Dust and fine chips must stay out of a greased carriage where its screw and ball tracks leave it, with little drag, since the small motor has hardly any torque to spare. The seal fills a 1 mm gap between a plastic end cap and a 0.8 mm steel plate with a 15 mm bore, which carries it; both are 42 mm wide and span heights from 7.5 to 32 mm. A 12 mm right-hand ball screw of 5 mm lead passes at 23 mm. Its groove, for 2.381 mm balls on a 12.6 mm pitch circle, is always on top at the carriage's middle, 33.5 mm behind the cap's outer face. Rail grooves for 4 mm balls run 43 mm apart at 18.5 mm. Bosses on the cap cross the gap: 5 mm ones 10.7 mm either side at 17.5 and, only on the right as seen from the plate, at 16 out and 20.5 up; 4.4 mm ones at 17 out and 25.3 up, and at 10.5 out and 28.7 up. The boss at 16 runs into the one above it. Two a stage, 10,000 a year.

A solid rubber edge pressed on the screw would drag, so the lip stands free and bends. It is 0.9 mm thick and reaches 2.4 mm forward through the plate's 15 mm bore, with air behind it. Its opening narrows from 12.6 to 11.7 mm, 0.15 mm into the screw all round, and a tongue follows the ball groove, which a round lip would leave open.

At the sides, rounded tabs reach into the rail's grooves. They are 4.3 mm high for 4 mm balls, so they wipe with a light squeeze.

Nitrile stands grease, and it is pressed onto the steel plate in the mould. The sheet is 1 mm thick, and its holes clear the cap's bosses by 0.2 mm, so the screws clamp solid material and not rubber. A bead 0.8 mm wide and 0.3 mm high round the bore is squeezed against the cap and seals that joint.

The part in CadQuery (millimetres):

```python
"""End seal wiper."""

import math
import cadquery as cq

AXIS_Z = 23
MOULD_PLAY = 0.1
GUIDE_BALL = 4
RACE_Y, RACE_Z = 21.5, 18.5
TURN_R = 3.75
LOOP_SLOPE = 30
SCREW_D, LEAD = 12, 5
SCREW_BALL, PITCH_R = 2.381, 6.3  # 3/32 inch balls
BLOCK_L, BLOCK_W, BLOCK_BOTTOM, DECK_Z = 50, 42, 7.5, 32
CAP_T, CAP_CHAMFER, CAP_BORE = 8.5, 1.5, 12.6
CAP_SCREWS = [(s * 10.7, 17.5) for s in (-1, 1)]
SEAL_SCREWS = [(s * y, z) for s in (-1, 1) for y, z in ((17, 25.3), (10.5, 28.7))]
BOSS_D, SEAL_BOSS_D, BOSS_PLAY = 5, 4.4, 0.2  # they reach through the wiper, so that no screw clamps rubber
PORT_OFFSET = 4.5
WIPER_T = 1
SEAL_PLATE_BORE = 15
WIPER_LIP_X, WIPER_LIP_T = (0.7, 2.4), 0.9  # its root and tip, and its thickness
WIPER_SQUEEZE = 0.15
WIPER_BEAD_W, WIPER_BEAD_H = 0.8, 0.3  # the plate presses it onto the cap; drawn free
CAP_END = BLOCK_L / 2 + CAP_T


def polar(radius, angle, centre=(0, 0)):
    return centre[0] + radius * math.cos(math.radians(angle)), centre[1] + radius * math.sin(math.radians(angle))


TURN_CENTRE = polar(-TURN_R, LOOP_SLOPE, (RACE_Y, RACE_Z))
PORT = polar(PORT_OFFSET, LOOP_SLOPE + 90, TURN_CENTRE)


def both_sides(half):
    """A closed outline from its +y half, listed upward."""
    return [*half, *((-y, z) for y, z in reversed(half))]


def carriage_outline():
    """The outline that return caps and end seals share."""
    return both_sides([(BLOCK_W / 2 - CAP_CHAMFER, BLOCK_BOTTOM), (BLOCK_W / 2, BLOCK_BOTTOM + CAP_CHAMFER),
                       (BLOCK_W / 2, DECK_Z - CAP_CHAMFER), (BLOCK_W / 2 - CAP_CHAMFER, DECK_Z)])


def cap_bosses(length, play=0):
    """Round the cap's screws and its port, which shares a boss with the seal screw above it."""
    neighbour = min(SEAL_SCREWS, key=lambda screw: math.dist(screw, PORT))
    bosses = cq.Workplane("YZ").pushPoints([*CAP_SCREWS, PORT]).circle(BOSS_D / 2 + play).extrude(length)
    seal_bosses = (
        cq.Workplane("YZ")
        .pushPoints([screw for screw in SEAL_SCREWS if screw != neighbour])
        .circle(SEAL_BOSS_D / 2 + play)
        .extrude(length)
    )
    width = SEAL_BOSS_D + 2 * play
    slope = math.degrees(math.atan2(neighbour[1] - PORT[1], neighbour[0] - PORT[0]))
    shared = (
        cq.Workplane("YZ")
        .center((PORT[0] + neighbour[0]) / 2, (PORT[1] + neighbour[1]) / 2)
        .slot2D(math.dist(PORT, neighbour) + width, width, slope)
        .extrude(length)
    )
    return bosses.union(seal_bosses).union(shared)


def wiper_opening(grow=0):
    """It narrows to the screw's section: one cone for the crest, and one set off it, which leaves a tongue in the groove."""
    depth, lip = WIPER_LIP_X[1], SCREW_D / 2 - WIPER_SQUEEZE + grow
    groove_depth = (SCREW_D + SCREW_BALL) / 2 - PITCH_R
    off_groove = polar(-groove_depth, 90 + 360 * (CAP_END + WIPER_LIP_X[1]) / LEAD, (0, AXIS_Z))
    along = cq.Vector(1, 0, 0)
    crest = cq.Solid.makeCone(CAP_BORE / 2 + grow, lip, depth, cq.Vector(0, 0, AXIS_Z), along)
    groove = cq.Solid.makeCone(CAP_BORE / 2 + groove_depth + MOULD_PLAY + grow, lip, depth,
                               cq.Vector(0, *off_groove), along)
    return cq.Workplane(obj=crest).intersect(cq.Workplane(obj=groove))


def wiper_relief():
    """The ring of air behind the lip, into which it bends."""
    return (
        cq.Workplane("YZ", origin=(WIPER_LIP_X[0], 0, AXIS_Z))
        .circle(SEAL_PLATE_BORE / 2)
        .extrude(WIPER_LIP_X[1] - WIPER_LIP_X[0])
        .cut(wiper_opening(WIPER_LIP_T))
    )


race_seal_h = GUIDE_BALL + 2 * WIPER_SQUEEZE
race_seals = (
    cq.Workplane("YZ")
    .center(0, RACE_Z)
    .slot2D(2 * RACE_Y + race_seal_h, race_seal_h)
    .extrude(WIPER_T)
)
bead = (
    cq.Workplane("YZ", origin=(0, 0, AXIS_Z))
    .circle(SEAL_PLATE_BORE / 2 + WIPER_BEAD_W)
    .circle(SEAL_PLATE_BORE / 2)
    .extrude(-WIPER_BEAD_H)
)
# The lip stands free in the plate's bore
lip = cq.Workplane("YZ", origin=(0, 0, AXIS_Z)).circle(SEAL_PLATE_BORE / 2).extrude(WIPER_LIP_X[1])

result = (
    cq.Workplane("YZ")
    .polyline(carriage_outline())
    .close()
    .extrude(WIPER_T)
    .union(race_seals)
    .cut(cap_bosses(WIPER_T, BOSS_PLAY))
    .union(bead)
    .union(lip)
    .cut(wiper_opening())
    .cut(wiper_relief())
)
```
